A small track wheel runs on each side of a 6 mm aluminium plate. Each needs a fixed spindle, so we use 160 a year.

With the plate's face as zero, the wheel's ball bearing (10 x 26 x 8 mm) lies from 6 to 14 mm. The wheel itself starts at 2 mm and has a 22 mm bore up to the bearing; nothing fixed may touch it. One M6 bolt passes both spindles and a 6.6 mm slot in the plate. It clamps everything with about 9 kN, and that friction also holds the track's tension. A 12 mm washer lies against the bearing's outer side.

The wheel carries about 120 N from the ground plus the track's pull, in mud and water.

The clamp load matters more than the wheel load. Round a 6.2 mm bolt hole the 10 mm journal has 48 mm² of metal, so 9 kN would put 186 MPa on it if the bearing's ring took none. 6061 yields at about 1.5 times that, 7075-T6 at about 2.7 times, and it stays light and easy to turn.

The foot is an 18 mm flange, 4 mm thick. It bridges the slot with about 64 MPa on the plate, and keeps 2 mm from the wheel's bore all round. A 13 mm shoulder from 4 to 6 mm touches only the bearing's inner ring.

The journal is 10.01 mm, a tight fit, and 8 mm long like the bearing. The piece is turned from bar in two chuckings and black anodised.

The part in OpenSCAD (millimetres):

```openscad
// Tip spindle.

$fn = 96;

JOURNAL_TIGHT = 0.01;
TIP_JOURNAL = 10 + JOURNAL_TIGHT;

TIP_SPINDLE = [
    [6.2, 0], [18, 0, 0.3], [18, 4, 0.3], [13, 4], [13, 6],
    [TIP_JOURNAL, 6], [TIP_JOURNAL, 14, 0.3], [6.2, 14]
];

function unit(v) = v / norm(v);

// A half section, given as [diameter, z] or [diameter, z, chamfer] at each corner, as points [radius, z].
function outline(section) =
    let (n = len(section), spots = [for (c = section) [c[0] / 2, c[1]]])
    [
        for (k = [0 : n - 1])
            for (i = len(section[k]) > 2 ? [-1, 1] : [0])
                i == 0
                    ? spots[k]
                    : spots[k] + unit(spots[(k + i + n) % n] - spots[k]) * section[k][2]
    ];

module turned(section) {
    rotate_extrude()
        polygon(outline(section));
}

turned(TIP_SPINDLE);
```
